A servo drive of 1.5 kg hangs on a cabinet panel by two of these, one at its top and one, turned over, at its bottom. Heights are from the seat on the drive's chassis, depths from the panel.

- The seat has two M3 threads, 30 mm apart and 7.5 mm in front of the panel.
- The drive's cover rises 7 mm above the seat. A notch 45.6 mm wide in its rear edge lets the bracket out.
- The panel has M5 screws 30 mm apart, about 12.5 mm above the seat, with heads up to 9.5 mm across.
- One person must be able to mount the drive without bearing its weight while placing the last screws.
- The bracket may stand 31 mm above the seat.
- The drive's centre of mass is about 75 mm in front of the panel, and the two screw rows are 187 mm apart.
- Dry cabinet, 40 °C. We need 40,000 a year.

An angle does the job: a foot 12 mm long on the chassis and an ear 20 mm high on the panel. At 40,000 a year a progressive die pierces, trims and bends it. Stainless sheet needs no plating after its edges are cut.

The slots are 6 mm wide and open at the ear's end. On the lower bracket they face down, so the drive is set onto two screws already in the panel. They bear its weight, and one hand keeps it from tipping while the upper pair goes in. The slots' closed ends are 9.5 mm from the seat, so a screw that bears the drive lies 12 mm from it, and a 9.5 mm head clears the cover by 0.25 mm.

The weight pulls the upper bracket forward with 15 N × 75/187 = 6 N. Over a 12.5 mm lever, a section 45 mm wide and 1.2 mm thick sees about 7 MPa. The inside bend radius is 2 mm. At 45 mm the bracket has 0.3 mm a side in the cover's notch.

The model, in CadQuery:

```python
"""Bracket. The foot lies on z = 0 and runs to -y from the mounting face at y = 0."""

import cadquery as cq

DEPTH = 148
SIDE_WALL = 3  # from the chassis's end to the cover's outside; the seat lies BRACKET_STEP below that end
BRACKET_SCREWS = [(30, 140.5), (60, 140.5)]
BRACKET_STEP = 4
BRACKET_W, BRACKET_X, BRACKET_T, BRACKET_R, BRACKET_OUT = 45, 45, 1.2, 2, 13
BRACKET_FOOT = 12
BRACKET_SLOT_W, BRACKET_SLOT_PITCH, BRACKET_SLOT_DEPTH, BRACKET_CORNER = 6, 30, 10.5, 3
BRACKET_H = BRACKET_STEP + SIDE_WALL + BRACKET_OUT


def at(*spots):
    """Picks the edges whose middle lies at one of the (x, z), on either side of x = 0."""
    return lambda e: any(abs(abs(e.Center().x) - x) < 0.01 and abs(e.Center().z - z) < 0.01 for x, z in spots)


t, r = BRACKET_T, BRACKET_R
bracket = (
    cq.Workplane("YZ")
    .moveTo(-BRACKET_FOOT, 0)
    .lineTo(-(r + t), 0)
    .tangentArcPoint((0, r + t), relative=False)
    .lineTo(0, BRACKET_H)
    .lineTo(-t, BRACKET_H)
    .lineTo(-t, r + t)
    .tangentArcPoint((-(r + t), t), relative=False)
    .lineTo(-BRACKET_FOOT, t)
    .close()
    .extrude(BRACKET_W / 2, both=True)
)

# The upright: two open slots and chamfered corners
half, low = BRACKET_W / 2, BRACKET_H - BRACKET_SLOT_DEPTH
x, slot_r = BRACKET_SLOT_PITCH / 2, BRACKET_SLOT_W / 2
bracket = bracket.edges("|Y").filter(at((half, BRACKET_H))).chamfer(BRACKET_CORNER)
slots = (
    cq.Workplane("XZ")
    .pushPoints([(-x, BRACKET_H), (x, BRACKET_H)])
    .rect(BRACKET_SLOT_W, 2 * BRACKET_SLOT_DEPTH)
    .extrude(BRACKET_FOOT)
)
bracket = bracket.cut(slots)
bracket = bracket.edges("|Y").filter(at((x - slot_r, low), (x + slot_r, low))).fillet(slot_r - 0.1)
bracket = bracket.edges("|Y").filter(at((half, BRACKET_H - BRACKET_CORNER))).fillet(1)
bracket = bracket.edges("|Y").filter(at((half - BRACKET_CORNER, BRACKET_H), (x + slot_r, BRACKET_H))).fillet(0.6)
bracket = bracket.edges("|Y").filter(at((x - slot_r, BRACKET_H))).fillet(1.5)

# Screw holes in the foot
bracket = (
    bracket.copyWorkplane(cq.Workplane("XY", origin=(0, 0, t)))
    .pushPoints([(x - BRACKET_X, y - DEPTH) for x, y in BRACKET_SCREWS])
    .hole(3.4)
)

result = bracket
```
